A metering pump's rubber stator wears out and is replaced together with this rigid sleeve. Heights count from its outlet end.
- The rubber is 9 mm across and 26.5 long, cured and bonded inside.
- The outlet end sits 7 deep in a manifold's 15 mm bore, pressed on a face O-ring of 10 mm bore and 1.5 cord, at 20 bar.
- The rest sits in a pump housing's 15 mm bore, from 7 up. Feed at 6 bar must not leak down past it; use a 12.5 x 1.5 O-ring, at least 10 above the housing's mouth, beyond its keyway.
- That keyway is 2.1 wide, reaches 11.7 from the axis and runs from 7 to 11.5 up. Along it the housing's bore is 16 wide, as far as 12 up, and narrows to 15 at 12.5, so that the O-ring passes the keyway untouched. The rotor can drag the rubber round with 0.7 Nm.
- With the manifold off, fitters must be able to pull it out although resin has glued it in.
- Wetted by resin and hardener. 400 a year.

The sleeve must survive the rubber's cure, resist resin and take a pressed pin, so it is turned from stainless 316 bar. It is 14.96 outside for a slip fit, 9 inside and 26.5 long, flush with the rubber at both ends. The lower face covers the whole face O-ring, from 10 to 13 across.

The groove for the 12.5 x 1.5 ring is centred at 23.5, which is 16.5 above the housing's mouth. In a 15 mm bore the cord has 1.25 of room, a squeeze of 17%. The wall under the groove is 1.75; even 20 bar would put only about 5 MPa of hoop stress there.

A 1.98 reamed hole at 9.5 holds a 2 x 6 pin by a light press. The pin starts at the rubber and stands 3 mm out into the keyway, where 0.7 Nm makes about 76 N.

For pulling, a groove 13 across runs from 3.5 to 5.5. It lies just below the housing's mouth, where a fork can lever.

The part in CadQuery (millimetres):

```python
"""Sleeve B."""

import cadquery as cq

SLIP = 0.04
LIGHT_PRESS = 0.01
LEAD_IN = 0.4
HOUSING_RING = (12.5, 1.5)
GLAND_WIDTH = 1.4
KEY_D = 2
KEY_L = 6
TWIN_SLEEVE_D = 15
TWIN_KEY_Z = 9.5
PRY_GROOVE = (13, 3.5, 5.5)  # a fork draws the stator out by it

pitch = 8
stages = 4 - 1  # one stage shorter
tip = 0.5
funnel = 2
lining_d = 9
helix_l = stages * pitch
lining_l = tip + helix_l + funnel

d = TWIN_SLEEVE_D
ring = HOUSING_RING
key_z = TWIN_KEY_Z


def groove(root, low, high):
    """The ring to cut from the sleeve, down to the diameter root, from low to high."""
    return (
        cq.Workplane("XY", origin=(0, 0, low))
        .circle(d / 2)
        .circle(root / 2)
        .extrude(high - low)
    )


def ring_groove(ring, z):
    """An O-ring's groove, with its middle at z."""
    half = GLAND_WIDTH * ring[1] / 2
    return groove(ring[0], z - half, z + half)


key_hole = (
    cq.Workplane("XZ", origin=(0, d / 2, key_z))
    .circle(KEY_D / 2 - LIGHT_PRESS)
    .extrude(KEY_L - 1)
)

result = (
    cq.Workplane("XY")
    .circle((d - SLIP) / 2)
    .extrude(lining_l)
    .faces("<Z or >Z")
    .edges()
    .chamfer(LEAD_IN)
    .cut(cq.Workplane("XY").circle(lining_d / 2).extrude(lining_l))
    .cut(groove(*PRY_GROOVE))
    .cut(ring_groove(ring, lining_l - 3))
    .cut(key_hole)
)
```
